- Right side of a robot's chassis: joins two bulkheads, and carries hood, foam and scoop parts.
- Datum: x forward, z up from the arms' axis; outer face at y = -250.
- Bulkheads: M4 threads at x = -186.5 and 467.5, z = 72, 98, 124.
- Cross frames, inside: M4 screws at x = -26.35 and 336.35, z = 0 and 45.
- Hood ribs stand at z = 135, y = -229, x = -110, 122, 400. Foam blocks rest at the same height, inboard of y = -240.
- Scoop parts, outside, on 2.9 mm screws at (x, z): (-150, 52), (-60, 77), (30, 81), (-190, 6), (-121, 31), (-80, 0), (40, 14), (240, 58), (240, 78), (400, 58), (400, 78), (180, -8), (180, 12), (390, -8), (390, 12).
- Belly rim: z = -20.
- A leg swings ahead of x = 462, below z = 62.
- Load: 406 N upward at one bulkhead.
- Sea water. Ten a year.

Everything here lies in one plane except the seat for hood and foam, so the part is one sheet with one bend: 5052-H32, 1.52 thick, laser-cut and anodised. The alloy bends well and stands sea water.

The flange turns inward at z = 135 from x = -140 to 420. It is 33 wide, which puts the ribs' holes on flat metal and gives the foam a ledge. Reliefs at both ends keep the bend from tearing.

Three screws share the 406 N: 135 N / (4 × 1.52) = 22 MPa of bearing, which is low. The top rear corner is cut by only 15 × 15 for their sake: a cut of 30 × 30 would pass 2.13 from the centre of the rear bulkhead's top hole, whose radius is 2.25, and leave the hole open at the edge that its screw pushes toward. With the smaller cut the nearest edge is the top one, 7.5 from the hole's centre. The cross frames' holes are 5.4 wide for clinch nuts, since 1.52 mm is too thin for a good M4 thread. Four rounded windows are cut toward the front, and the front corner is notched up to z = 63 for the leg. The lower edge stops 2 above the belly's rim.

The part in CadQuery (millimetres):

```python
"""Right side plate."""

import math
import cadquery as cq

REAR_PIVOT = (-249, 123)
FRONT_PIVOT = (530, 175)
HOOD_SPLIT = 122  # the router's table takes half a hood
RIB_X = (-110, HOOD_SPLIT, 400)
PEGS = {"lip": [(-150, 52), (-60, 77), (30, 81)], "vane": [(-190, 6), (-121, 31)], "pod": [(-80, 0), (40, 14)],
        "liner": [(x, z) for x in (240, 400) for z in (58, 78)], "sponson": [(x, z) for x in (180, 390) for z in (-8, 12)]}
SIDE_Y = 250  # outer face of the chassis sides, which are the backs of the scoops
CLEAR = {2: 2.4, 3: 3.4, 4: 4.5, 5: 5.5}  # holes for screws
OUTPUT_FACE = 13.5
BRACKET_REACH = 53
SWIVEL_Z = OUTPUT_FACE + BRACKET_REACH
SHEET, SHEET_BEND = 1.52, 2
INNER_Y = SIDE_Y - SHEET
SIDE_X0, SIDE_X1, SIDE_Z0, DECK_Z, DECK_W, RIB_Y = -212, 473, -18, 135, 33, 229
BULKHEAD_T = 7.94
BULKHEAD_Z0 = 62
BULKHEAD_X = (REAR_PIVOT[0] + SWIVEL_Z - BULKHEAD_T / 2, FRONT_PIVOT[0] - SWIVEL_Z + BULKHEAD_T / 2)
BULKHEAD_SCREWS = (72, 98, 124)
SIDE_WINDOWS = [(160, 225, 28, 110), (255, 320, 6, 110), (352, 380, 6, 110), (414, 446, 28, 110)]  # behind the front scoop: from and to in x and z
HOUSING_X = 155
HOUSING_L = 300
END_T = 10
END_PLATE = 6.35
FRAME_OUT = HOUSING_L / 2 + END_T + END_PLATE  # from the housing's middle to a cross frame
FRAME_EAR = 24
FRAME_SCREWS = (0, 45)

FRAME_X = (HOUSING_X - FRAME_OUT - FRAME_EAR + 9, HOUSING_X + FRAME_OUT + FRAME_EAR - 9)  # the cross frames' screws
DECK_X0, DECK_X1 = RIB_X[0] - 30, RIB_X[2] + 20
SIDE_HOLES, SIDE_NUTS = [(x, z) for x in BULKHEAD_X for z in BULKHEAD_SCREWS], [(x, z) for x in FRAME_X for z in FRAME_SCREWS]
CLINCH_HOLE = 5.4  # M4 self-clinching nut
PEG_HOLES = [spot for spots in PEGS.values() for spot in spots]


def make_right_side_plate():
    """The back of both scoops; its top flange carries hood and foam."""
    top, corner, step = DECK_Z - SHEET - SHEET_BEND, FRONT_PIVOT[0] - SWIVEL_Z - 2, BULKHEAD_Z0 + 1
    plate = (
        cq.Workplane("XZ", origin=(0, -INNER_Y, 0))
        .polyline([(SIDE_X0, SIDE_Z0), (corner, SIDE_Z0), (corner, step), (SIDE_X1, step), (SIDE_X1, top), (SIDE_X0 + 15, top), (SIDE_X0, top - 15)])  # the corner cut clears the rear bulkhead's top screw
        .close()
        .extrude(SHEET)
        .pushPoints(SIDE_HOLES).circle(CLEAR[4] / 2).cutBlind(SHEET)
        .pushPoints(SIDE_NUTS).circle(CLINCH_HOLE / 2).cutBlind(SHEET)
        .pushPoints(PEG_HOLES).circle(CLEAR[3] / 2).cutBlind(SHEET)
        .pushPoints([(DECK_X0 - 1.5, top), (DECK_X1 + 1.5, top)]).rect(3, 4).cutBlind(SHEET)  # bend reliefs
    )
    for x0, x1, z0, z1 in SIDE_WINDOWS:
        window = (
            cq.Workplane("XZ", origin=((x0 + x1) / 2, -INNER_Y, (z0 + z1) / 2))
            .rect(x1 - x0, z1 - z0)
            .extrude(SHEET)
            .edges("|Y")
            .fillet(12)
        )
        plate = plate.cut(window)

    # the bend and the flange, in section
    bend_y = SHEET_BEND - INNER_Y
    outer = SHEET_BEND + SHEET
    diagonal = math.sqrt(0.5)
    flange = (
        cq.Workplane("YZ", origin=(DECK_X0, 0, 0))
        .moveTo(-SIDE_Y, top)
        .threePointArc((bend_y - outer * diagonal, top + outer * diagonal), (bend_y, DECK_Z))
        .lineTo(DECK_W - SIDE_Y, DECK_Z)
        .lineTo(DECK_W - SIDE_Y, DECK_Z - SHEET)
        .lineTo(bend_y, DECK_Z - SHEET)
        .threePointArc((bend_y - SHEET_BEND * diagonal, top + SHEET_BEND * diagonal), (-INNER_Y, top))
        .close()
        .extrude(DECK_X1 - DECK_X0)
    )
    rib_holes = (
        cq.Workplane("XY", origin=(0, 0, DECK_Z))
        .pushPoints([(x, -RIB_Y) for x in RIB_X])
        .circle(CLEAR[3] / 2)
        .extrude(-SHEET)
    )
    return plate.union(flange).cut(rib_holes)


result = make_right_side_plate()
```
